- Carries condensing R134a and ester oil through a stack of cooling fins and back.
- Datum: the two open mouths, 30 mm apart between axes.
- From the mouths: one 1.2 mm steel end plate at 5.8 to 7 mm, then aluminium fins, then a second plate at 267 to 268.2 mm. All have 9.7 mm holes. The tube must grip fins and plates for heat and hold.
- The open ends go through first, entering at the second plate; beyond the closed end a lagged hose passes 296 mm from the mouths.
- Each mouth takes a 7.94 mm copper tube, 7 mm deep, in a permanent, gas-tight joint.
- Design pressure 25 bar; gas arrives at about 75 °C.
- 3200 a year.

Soft copper conducts well, brazes easily and can be expanded, so each pair of passes is one bent tube with no joint at the far end. I start from 9.52 by 0.8 tube, which slides through the 9.7 holes. The bend has a radius of 15 mm, half the pitch and 1.6 diameters, which soft copper takes on a bender.

The legs are 271 mm long, so the bow starts 2.8 mm beyond the far plate and ends 291 mm from the mouths, clear of the hose.

Once laced, the legs are expanded over 269 mm to 9.75 outside and 8.19 inside. That grips every fin and both plates by 0.05 mm. It also makes each mouth a brazing socket, with 0.25 mm of play round a 7.94 tube.

At 25 bar the expanded wall sees 2.5 × 8.19 / (2 × 0.78) = 13 MPa, low for annealed copper.

The model, in build123d:

```python
"""Hairpin. As expanded in the fins and end plates."""

from build123d import *

STANDING = (Align.CENTER, Align.CENTER, Align.MIN)
CORE_L = 260
HAIRPIN_TUBE, EXPANDED = (9.52, 0.8), (8.19, 9.75)  # (outside, wall) as laced; (bore, outside) once the bullet has passed
TUBE_PITCH = 30
TUBE_END = 7
HAIRPIN_LEG = CORE_L + TUBE_END + 4


def u_tube(leg, d, wall):
    with BuildPart() as tube:
        with BuildLine(Plane.XZ):
            Line((0, 0), (0, leg))
            ThreePointArc((0, leg), (TUBE_PITCH / 2, leg + TUBE_PITCH / 2), (TUBE_PITCH, leg))
            Line((TUBE_PITCH, leg), (TUBE_PITCH, 0))
        with BuildSketch():
            Circle(d / 2)
            Circle(d / 2 - wall, mode=Mode.SUBTRACT)
        sweep()
    return tube.part


legs, end = [(0, 0), (TUBE_PITCH, 0)], HAIRPIN_LEG - 2
with BuildPart() as hairpin:
    add(u_tube(HAIRPIN_LEG, *HAIRPIN_TUBE))
    with Locations(*legs):
        Cylinder(EXPANDED[1] / 2, end, align=STANDING)
        Cylinder(EXPANDED[0] / 2, end, align=STANDING, mode=Mode.SUBTRACT)

result = hairpin.part
```
